- **Job:** fixed plate of a rotary indexing unit. It carries the dial's bearing above and the cam housing below, and catches oil.
- **Datum:** table axis and underside.
- **Frame:** nine M12 screws on a 1,110 mm circle, every 30° from -120° to 120°.
- **Bearing:** Ø1,083, seated 30 mm up; 24 M10 screws on Ø1,055 and two Ø10 dowels at 90° and 270°.
- **Rollers:** Ø31.75, circling at radius 448.3, down to 12 mm above the underside.
- **Cam:** Ø204 x 260, parallel to y at x = -440, 72 mm below.
- **Housing:** x = -577 to -300, y = ±206; ten M10 screws, two Ø8 dowels.
- **Seal:** a 2 mm hoop, Ø810 outside, stands on top.
- **Service:** a roller drops out at 7.5°, through an M36 x 1.5 plug hole.
- **Centre:** a 500 mm column passes.
- **Loads:** 73 kN down; the cam pushes with 13.5 kN along y.
- **Quantity:** 60 a year.

Bearing seat and mounting face are 30 mm apart, and rollers and cam have to meet within that height. I use one S355 plate, flame cut with stock and stress relieved, then turned and milled, so that both faces end up flat.

The rollers run in a channel 37 wide and 21 deep. That leaves 2.6 mm beside them, 3 mm below, and a 9 mm floor that leads oil back to the cam.

The cam rises through a window stepped from below: 148, 114 and 66 mm wide. A straight opening of 148 would cut through the seal's groove and into the bearing's seat. The steps follow the cam's round back, with about 1 mm of room at their edges.

A tongue 458 wide, out to x = -590, covers the housing. The Ø800 opening is closed by a chord at x = -300, which carries the housing's inner wall and still leaves the column 50 mm.

Outside, Ø1,135 takes the mounting screws beyond the bearing's rim. Their heads clear it by 4.5 mm.

CAD program (CadQuery, mm):

```python
"""Base plate. Its underside is the mounting face: Ø12.5 holes for M12."""

import math
import cadquery as cq

FRAME_D = 1135
BASE_T, BORE_D = 30, 800
TONGUE_X, TONGUE_W = 590, 458
TONGUE_BLEND, TONGUE_CORNER = 15, 3
CHORD_X, CHORD_BLEND = 300, 25  # from the centre to the inner wall of the cam box
MOUNTING_R, MOUNTING_HOLE = 555, 12.5
MOUNTING_ANGLES = range(-120, 121, 30)
SPARE_HOLES = [(-315, -225), (-315, 225)]  # for a customer's own base
CHANNEL_W, CHANNEL_DEPTH = 37, 21  # the rollers run in it and oil drains along it
WINDOW_L, WINDOW_CORNER = 276, 10  # the cam rises through it
WINDOW_STEPS = [(148, 14), (114, 25.5), (66, BASE_T)]  # width and height
SERVICE_ANGLE = 7.5  # a follower comes out through a plugged hole in the channel's floor
SERVICE_D = 36
RING_SCREW_R = 527.5
RING_SCREWS = 24
RING_DOWEL_ANGLES = (90, 270)
RING_TAP_DEPTH, RING_DOWEL_DEPTH = 21, 20  # in the base plate
SEAL_RING_R = 403
SEAL_RING_T, SEAL_RING_SUNK, SEAL_RING_PLAY = 2, 2.5, 0.3
PITCH_R = 448.3
CAM_X = 440
BOX_SCREW_X, BOX_SCREW_PITCH = (-127, 128), 93
BOX_DOWEL_D, BOX_DOWEL_Y = 8, 160
BOX_SINK = 14
THREADS = {  # pitch, tapping drill, clearance hole, counterbore
    4: (0.7, 3.3, 4.5, 8),
    5: (0.8, 4.2, 5.5, 10),
    6: (1, 5, 6.6, 11),
    8: (1.25, 6.8, 9, 14),
    10: (1.5, 8.5, 11, 17.5),
    12: (1.75, 10.2, 13.5, 20),
}
DRILL_POINT = 0.3  # of its diameter, at 118 degrees
DOWEL_D = 10
DOWEL_SLIP = 0.03  # the part that is lowered onto two dowels has its holes so much over size, E7
PRESS = 0.03
FELT_R = SEAL_RING_R + SEAL_RING_T
BASE_GROOVES = [  # radii and depth
    (PITCH_R - CHANNEL_W / 2, PITCH_R + CHANNEL_W / 2, CHANNEL_DEPTH),
    (SEAL_RING_R - SEAL_RING_PLAY, FELT_R + SEAL_RING_PLAY, SEAL_RING_SUNK),
]
RING_SCREW_ANGLES = [(k + 0.5) * 360 / RING_SCREWS for k in range(RING_SCREWS)]
BOX_SCREWS = [(x, k * BOX_SCREW_PITCH) for x in BOX_SCREW_X for k in range(-2, 3)]
BOX_DOWELS = list(zip(BOX_SCREW_X, (BOX_DOWEL_Y, -BOX_DOWEL_Y)))


def polar(radius, angle):
    return radius * math.cos(math.radians(angle)), radius * math.sin(math.radians(angle))


def circle_of(radius, angles):
    return [polar(radius, a) for a in angles]


def tapped(d, depth):
    """The tapped hole as a solid, going down from the origin."""
    pitch, core = THREADS[d][:2]
    drill_depth = depth + 2 * pitch
    return (
        cq.Workplane("XZ")
        .polyline([
            (0, 0),
            (d / 2, 0),
            (d / 2, -depth),
            (core / 2, -depth),
            (core / 2, -drill_depth),
            (0, -drill_depth - DRILL_POINT * core),
        ])
        .close()
        .revolve(360, (0, 0, 0), (0, 1, 0))
        .val()
    )


def base_outline():
    tongue = cq.Workplane("XY").box(TONGUE_X, TONGUE_W, BASE_T, centered=(False, True, False))
    return (
        cq.Workplane("XY")
        .circle(FRAME_D / 2)
        .extrude(BASE_T)
        .union(tongue.translate((-TONGUE_X, 0, 0)))
        .edges("|Z").edges(">>X[1]").fillet(TONGUE_BLEND)
        .edges("|Z").edges("<X").fillet(TONGUE_CORNER)
    )


def base_opening():
    """The chord carries the inner wall of the cam box."""
    beyond = cq.Workplane("XY").box(BORE_D, BORE_D, BASE_T, centered=(False, True, False))
    return (
        cq.Workplane("XY")
        .circle(BORE_D / 2)
        .extrude(BASE_T)
        .cut(beyond.translate((-CHORD_X - BORE_D, 0, 0)))
        .edges("|Z").edges("<X").fillet(CHORD_BLEND)
    )


plate = base_outline().cut(base_opening())

for inner, outer, depth in BASE_GROOVES:
    groove = cq.Workplane("XY", origin=(0, 0, BASE_T - depth)).circle(outer).circle(inner).extrude(depth)
    plate = plate.cut(groove)

for width, height in WINDOW_STEPS:
    window = (
        cq.Workplane("XY")
        .center(-CAM_X, 0)
        .rect(width, WINDOW_L)
        .extrude(height)
        .edges("|Z").fillet(WINDOW_CORNER)
    )
    plate = plate.cut(window)

ring_tap = tapped(10, RING_TAP_DEPTH)

result = (
    plate.faces(">Z").workplane(origin=(0, 0, BASE_T))
    .pushPoints(circle_of(MOUNTING_R, MOUNTING_ANGLES) + SPARE_HOLES)
    .hole(MOUNTING_HOLE)
    .pushPoints([(x - CAM_X, y) for x, y in BOX_SCREWS])
    .cboreHole(THREADS[10][2], THREADS[10][3], BOX_SINK)
    .pushPoints([(x - CAM_X, y) for x, y in BOX_DOWELS])
    .hole(BOX_DOWEL_D + DOWEL_SLIP)
    .pushPoints(circle_of(RING_SCREW_R, RING_SCREW_ANGLES))
    .cutEach(lambda loc: ring_tap.moved(loc), True)
    .pushPoints(circle_of(RING_SCREW_R, RING_DOWEL_ANGLES))
    .hole(DOWEL_D - PRESS, RING_DOWEL_DEPTH)
    .pushPoints(circle_of(PITCH_R, [SERVICE_ANGLE]))
    .hole(SERVICE_D)  # M36 x 1.5, whose core passes a roller
)
```
